Mains terminals of a cabinet fan sit in a round aluminium cup, and this part closes it. It also holds the cable gland, which takes any pull on the supply cable.

Datum is the cup's rim, with its centre as origin. The cup measures 100 mm outside and 94 mm inside. Two bosses, 8.5 mm across and level with the rim, have M4 threads at (±44, 0) mm. The M16 gland goes at (25, −3) mm; its locknut is 22 mm across flats and 5 mm thick. A guard sleeve, 102 mm inside, surrounds the cup.

Opening it must need a tool. Surroundings are warm, about 80 °C at the cup, and the plastic must be V-0. 10,000 a year.

A flat disc does the job, moulded in PC-ABS V0 so that it insulates and meets the fire class. It is 2 mm thick and 100 mm across, flush with the cup and 1 mm clear of the guard's sleeve.

A lip 2.5 mm high and 1.2 mm thick drops inside the cup with 0.2 to 0.3 mm of room all round. It centres the cover and closes the straight path through the joint. It is broken for 11.5 mm at each boss.

Two screws through 4.5 mm holes hold it, so it opens only with a screwdriver. The gland's hole is 16.3 mm, and the locknut clamps the disc from inside.

Everything draws along one axis, so a plain two-plate mould with an edge gate is enough. At 80 °C the plastic loses some stiffness, so the cable pull should be tested hot.

The part in CadQuery (millimetres):

```python
"""Terminal cover."""

from math import radians, tan
import cadquery as cq

wall, play = 2, 0.15
cast_wall = 3
cup_r = 50
boss_d = 8.5
clear_m4 = 4.5
cover_fix = [(-44, 0), (44, 0)]
gland_at = (25, -3)
gland_hole = 16.3
taper = 2


def slope(angle):
    return tan(radians(angle))


plate = (
    cq.Workplane("XZ")
    .polyline([(0, 0), (cup_r, 0), (cup_r - wall * slope(taper), -wall), (0, -wall)])
    .close()
    .revolve(360, (0, 0, 0), (0, 1, 0))
)

lip = cup_r - cast_wall - 2 * play
# Lip inside the cup, broken at the bosses
rim = (
    cq.Workplane("XY")
    .circle(lip)
    .circle(lip - 1.2)
    .extrude(2.5)
    .cut(cq.Workplane("XY").box(2 * cup_r, boss_d + 3, 2.5, centered=(True, True, False)))
)

result = (
    rim.union(plate)
    .pushPoints(cover_fix)
    .hole(clear_m4)
    .pushPoints([gland_at])
    .hole(gland_hole)
)
```
